Two cables leave a sealed electronics box inside a prosthetic shin. The seal has to keep water out round both, and round itself.

- The box's wall is 1.2 thick, with an open notch: 13 wide at the mouth, 11.8 at the floor, 5.4 deep. A flat lid closes the mouth.
- Inside the box, a 0.6 radius joins floor and wall.
- The cables have round polyurethane jackets of 2.5 and 2.2 diameter. They pass 2.9 mm either side of the notch's middle, 2.7 over its floor.
- They are tugged and bent as the leg is serviced; the seal mustn't pull through either way.
- It is slid on before the plugs are fitted, and dropped into the notch with the cables in it.
- Immersion to IP67, -10 to 60 °C.
- A hydraulic damper with NBR seals works just behind the box; if it weeps, its oil can reach the seal.
- 5,000 a year.

Every leak path is closed by squeezing rubber, so the seal is made larger than its notch. It is 0.3 wider on each side and 0.7 taller, and the lid presses it down by 0.7 / 6.1 = 11%. The tapered sides turn that push into pressure on the notch.

EPDM keeps its spring in water, cold and weather, but mineral hydraulic oil swells and softens it, and the damper may weep. So the seal is moulded in hydrogenated nitrile rubber (HNBR): it stands oil, water, weather and -10 °C. Plain NBR, as in the damper's seals, would stand the oil too, but the cables keep the bores stretched by 25 and 29%, and there the air's ozone would crack it. HNBR costs several times as much as EPDM, but a seal takes only 0.3 g of it. The seal is pressed in a mould parted square to its bores.

The bores are 2.0 and 1.7, each 0.5 under its cable, so they grip all round. Outside, a tapered boot follows each cable for 2.5 beyond the flange and eases its bend; the boot's wall thins from 1.0 to 0.8.

A flange 1 mm thick on each face overlaps the wall by 1 mm at both sides, which stops the seal from pulling through. The gap between them is 1.3 for the 1.2 wall. The inner flange is cut back 0.6 at its lower corners to clear the floor's radius.

CAD program (CadQuery, mm):

```python
"""Cable seal, moulded in HNBR. Grommet for two cables: its bores stretch over their jackets, its flanges straddle the wall, and the lid wedges it into the notch.
X points out of the box from the wall's outer face; Z points to the lid from the box's underside, 1.2 below the notch's floor."""

import cadquery as cq

SIDES = (1, -1)
BOND = 0.1  # the flanges' play over the wall
BOX_H = 6.6
BOX_WALL = 1.2
BOX_FILLET = BOX_WALL / 2
SEAL_W, SEAL_TAPER, SEAL_Z, SEAL_FLANGE, SEAL_PROUD, SEAL_WEDGE, SEAL_GRIP, BOOT_L, BOOT_WALL = 13, 0.6, 3.9, 1, 0.7, 0.3, 0.5, 3.5, 0.8
CABLES = {"Cell": (2.5, 1, 2.9), "Encoder": (2.2, 1, -2.9), "Damper": (3.4, -1, -2.2), "Jack": (2, -1, 3.2)}


def seal_outline(x, wider=0, top=BOX_H):
    half = SEAL_W / 2 + wider
    points = [(SEAL_TAPER - half, BOX_WALL), (half - SEAL_TAPER, BOX_WALL), (half, top), (-half, top)]
    return cq.Workplane("YZ", origin=(x, 0, 0)).polyline(points).close()


SEAL_T = BOX_WALL + BOND
end = 1

seal = seal_outline(0, SEAL_WEDGE, BOX_H + SEAL_PROUD).extrude(-SEAL_T)
for x, way in ((0, 1), (-SEAL_T, -1)):
    seal = seal.union(seal_outline(x, SEAL_FLANGE).extrude(way * SEAL_FLANGE))

# the inner flange clears the floor's fillet
seal = seal.cut(
    cq.Workplane("XY", origin=(-SEAL_T - SEAL_FLANGE / 2, 0, BOX_WALL))
    .pushPoints([(0, side * (SEAL_W / 2 - SEAL_TAPER + SEAL_FLANGE)) for side in SIDES])
    .rect(SEAL_FLANGE, 2 * SEAL_FLANGE)
    .extrude(BOX_FILLET)
)

for d, y in [(d - SEAL_GRIP, end * y) for d, at, y in CABLES.values() if at == end]:
    boot = cq.Solid.makeCone(
        d / 2 + BOOT_WALL + 0.3, d / 2 + BOOT_WALL, BOOT_L,
        pnt=cq.Vector(0, y, SEAL_Z), dir=cq.Vector(1, 0, 0),
    )
    bore = (
        cq.Workplane("YZ", origin=(BOOT_L, y, SEAL_Z))
        .circle(d / 2)
        .extrude(-(BOOT_L + SEAL_T + SEAL_FLANGE))
    )
    seal = seal.union(cq.Workplane(obj=boot)).cut(bore)

result = seal
```
